Stacked 65 mm high, these sheets form the magnetic core of a three-phase motor with twelve coils, one to a tooth. An eight-pole rotor, 97 mm in diameter, turns inside at 1,500 rpm, at times 3,000. Round the stack goes an aluminium housing bored to 164 H7, which is heated and shrunk on, with adhesive in the joint. Two 6 mm dowels at the top reach in to 79.5 mm from the axis and set the stack's angle. A 3 mm needle winds the coils through the slot mouths, and peak torque is 45 N m. The sheets must hold together as one block before winding. Volume is 1.3 million sheets a year.

At 1.3 million a year a progressive die is the only sensible tool. The field alternates at 100 Hz at rated speed, where 0.5 mm M400-50A is adequate; 0.35 mm sheet would lose less but need 186 strokes per motor in place of 130.

The bore is 98.5 mm, leaving 0.75 mm to the rotor. Teeth are 14 mm wide with parallel sides. Each tooth's flux splits two ways behind it, though not always evenly: neighbouring teeth are a third of a cycle apart, so the ring's peak flux is 1/√3 of a tooth's, and it needs 14/√3 = 8.1 mm to run no denser than the teeth. It has about 8.7 mm behind the slots. Between the keyway and the nearest slot only 7.2 mm is left, where the flux is about 12% denser than in the teeth; a neck that short costs the magnets little. The slot mouth is 4 mm, which gives the needle 0.5 mm each side.

The outside is 164.09 mm, for 0.05 to 0.09 mm of shrink. On this diameter aluminium outgrows steel by about 0.0018 mm per kelvin, so the shrink is gone once both are some 30 to 50 K warmer; from there the adhesive holds the stack. The sheets are welded into a block in six grooves behind teeth, where the steel is deepest, so the seams stay below the surface. A 6.05 mm keyway takes the dowels.

The part in CadQuery (millimetres):

```python
"""Stator lamination."""

import math
import cadquery as cq

STATOR_SEAT = 164
DOWEL = 6
SLOTS = 12
SHEET = 0.5
STATOR_OUTSIDE = STATOR_SEAT + 0.09                # shrunk and bonded: the grip centres the stack, the bond keeps the hot frame on it
STATOR_BORE, STATOR_KEYWAY, STATOR_KEYWAY_AT = 98.5, DOWEL + 0.05, 79
TOOTH, TOOTH_ANGLE, TOOTH_ROOT = 14, -2.6, 71.75   # the teeth are turned so that the socket for the motor's power leads, behind the stack, lies between the two wire ends of the top coil
SHOE_BACK, SLOT_FLOOR, SLOT_CORNER = 51.6, 73.2, 1
SLOT_MOUTH = 4                                     # this lane for the 3 mm winding needle stays open between the coils, down to the floor
WELD_GROOVES, WELD_GROOVE = 6, 4


def polar(radius, degrees):
    return radius * math.cos(math.radians(degrees)), radius * math.sin(math.radians(degrees))


def turned_by(point, degrees):
    c, s = polar(1, degrees)
    return point[0] * c - point[1] * s, point[0] * s + point[1] * c


SLOT_ANGLE = 360 / SLOTS
TOOTH_ANGLES = [TOOTH_ANGLE + k * SLOT_ANGLE for k in range(SLOTS)]
SLOT_ANGLES = [angle + SLOT_ANGLE / 2 for angle in TOOTH_ANGLES]


def slot_corners(inset=0):
    """Corners of a slot that lies along +x, on its +y side: at the shoe, at the tooth's root and on the floor."""
    half = SLOT_ANGLE / 2
    flank, shoe, root, floor = TOOTH / 2 + inset, SHOE_BACK + inset, TOOTH_ROOT - inset, SLOT_FLOOR - inset
    cos, sin = polar(1, half)
    return [(shoe, (shoe * sin - flank) / cos), turned_by((root, -flank), half), (floor, (root - floor * cos) / sin)]


def both_sides(points):
    """An outline from its +y side."""
    return [*points, *[(x, -y, *more) for x, y, *more in reversed(points)]]


def slot_outline():
    """One slot with its mouth, as (x, y, corner radius)."""
    return both_sides([(STATOR_BORE / 2 - 1, SLOT_MOUTH / 2, 0), (SHOE_BACK, SLOT_MOUTH / 2, 0.4), *[(*corner, SLOT_CORNER) for corner in slot_corners()]])


def slot_cutter():
    outline = slot_outline()
    slot = cq.Workplane("XY").polyline([(x, y) for x, y, _ in reversed(outline)]).close().extrude(SHEET)
    for x, y, radius in outline:
        if radius:
            slot = slot.edges(cq.selectors.NearestToPointSelector((x, y, SHEET / 2))).fillet(radius)
    return slot


lamination = (
    cq.Workplane("XY")
    .circle(STATOR_OUTSIDE / 2)
    .circle(STATOR_BORE / 2)
    .extrude(SHEET)
)

slot = slot_cutter()
for angle in SLOT_ANGLES:
    lamination = lamination.cut(slot.rotate((0, 0, 0), (0, 0, 1), angle))

weld_grooves = (
    cq.Workplane("XY")
    .polarArray(STATOR_OUTSIDE / 2, TOOTH_ANGLE, 360, WELD_GROOVES)
    .circle(WELD_GROOVE / 2)
    .extrude(SHEET)
)
keyway = (
    cq.Workplane("XY")
    .box(STATOR_KEYWAY, 6, SHEET, centered=(True, True, False))
    .edges("|Z")
    .fillet(0.4)
    .translate((0, STATOR_KEYWAY_AT + 3, 0))
)

result = lamination.cut(weld_grooves).cut(keyway)
```
